- Makes the corner between a gimbal's level top plate and the upright bracket that carries one end of its camera.
- Datum: the corner where the plate's underside meets the bracket's inner face, at the bracket's middle.
- Plate: 3.42 mm thick, with two 3.4 mm holes, 4.8 mm inward from the datum and 8 mm either side of the middle.
- Bracket: 3.04 mm thick, 37 mm wide, its top edge against the plate. It has one 4.5 mm hole, 4.8 mm below the datum.
- The tilting camera passes about 12 mm below the plate here.
- Load: half of a 1 kg unit at 3 g, 15 N, and 0.3 N·m of motor torque.
- The camera must come off for service.
- 80 pieces a year.

A square block does this job, and standard bar already has the size. I saw 3/8 inch square 6061-T6 to 25.4 mm, then drill, tap, tumble and anodise it.

At 9.5 mm high it stays about 2.5 mm clear of the passing camera. Two M3 threads run right through from the plate's side, 16 mm apart, and offer 9.5 mm of length. One M4 thread crosses between them at mid-height for the bracket, with 4.5 mm of metal to each M3 thread.

One screw is enough for the bracket, as its top edge bears on the plate and keeps it from turning. Removing that screw at both ends frees the camera, while the lugs stay in place.

The part in CadQuery (millimetres):

```python
"""Yoke lug. The origin is the block's centre, with z up to the plate and y outward to the bracket; the brief's datum lies at (0, 4.7625, 4.7625)."""

import cadquery as cq

YOKE_LUG = (25.4, 9.525, 9.525)

LUG_SCREWS = [(8, 0), (-8, 0)]

_, depth, height = YOKE_LUG

lug = (
    cq.Workplane("XY")
    .box(*YOKE_LUG)
    .cut(
        cq.Workplane("XY", origin=(0, 0, -height / 2))
        .pushPoints(LUG_SCREWS)
        .circle(3 / 2)
        .extrude(height)
    )
    .cut(cq.Workplane("XZ").circle(4 / 2).extrude(depth / 2, both=True))
)

result = lug
```
